- Turns two magnets under a laboratory stirrer's platform, so that a 20 x 6 mm bar above follows.
- Datum: motor axis, z = 0 on top of the motor's mounting plate.
- Shaft: 2.3 mm, ending at z = 10.
- Two screw heads stand on the plate 8 mm either side of the axis, each 5 mm across and 2.1 high.
- Platform underside: z = 18.6. Under load it may sag by up to 2 mm.
- Magnets: two discs 10 mm across and 4 thick, opposite poles up, as near the platform as is safe. Their centres should stand 15 mm apart to suit the bar.
- Up to 1,500 rpm and 8 mN·m.
- Yearly number: 1,500.

Aluminium does not short the magnets' field as steel would. The carrier is turned from 6061 bar and its bore is reamed to 2.32 mm in line with the outside, so that it runs true on the thin shaft.

It stands from z = 2 to z = 16. The top is then 2.6 mm under the platform, a little more than the sag allowed for.

Below is a 10 mm hub. It passes between the two screw heads, whose inner edges lie 5.5 mm from the axis. The hub is 8 mm long, which leaves its side free for an M3 set screw halfway up.

The upper disc is 30 mm across and 6 thick. Two milled pockets, 10.1 mm across and 4 deep, bring the magnets flush with the top. They leave 2 mm of floor and 2.4 mm of rim. At 1,500 rpm each magnet pulls outward with only about 0.4 N.

CAD program (CadQuery, mm):

```python
"""Magnet carrier. Here z = 0 is the hub's underside, 2 mm above the mounting plate's top, from which the brief measures."""

import cadquery as cq

STIRRER_SHAFT = 2.3
CARRIER_HUB = 10
CARRIER_HUB_L = 8
CARRIER_D = 30
CARRIER_L = 14
CARRIER_SET_Z = 4
MAGNET_D, MAGNET_T, MAGNETS = 10, 4, [(-7.5, 0), (7.5, 0)]  # opposite poles up, for a stir bar of 20 x 6


def turned(profile):
    """Revolves a section of (diameter, z) corners about Z."""
    return cq.Workplane("XZ").polyline([(d / 2, z) for d, z in profile]).close().revolve(360, (0, 0, 0), (0, 1, 0))


MAGNET_CARRIER = [(STIRRER_SHAFT + 0.02, 0), (CARRIER_HUB - 0.6, 0), (CARRIER_HUB, 0.3), (CARRIER_HUB, CARRIER_HUB_L), (CARRIER_D - 0.6, CARRIER_HUB_L), (CARRIER_D, CARRIER_HUB_L + 0.3),
                  (CARRIER_D, CARRIER_L - 0.3), (CARRIER_D - 0.6, CARRIER_L), (STIRRER_SHAFT + 0.02, CARRIER_L)]
MAGNET_POCKET = MAGNET_D + 0.1

cross_hole = cq.Workplane("XZ", origin=(0, 0, CARRIER_SET_Z)).circle(3 / 2).extrude(CARRIER_HUB, both=True)

result = (
    turned(MAGNET_CARRIER)
    .faces(">Z")
    .workplane(origin=(0, 0, CARRIER_L))
    .pushPoints(MAGNETS)
    .hole(MAGNET_POCKET, MAGNET_T)
    .cut(cross_hole)
)
```
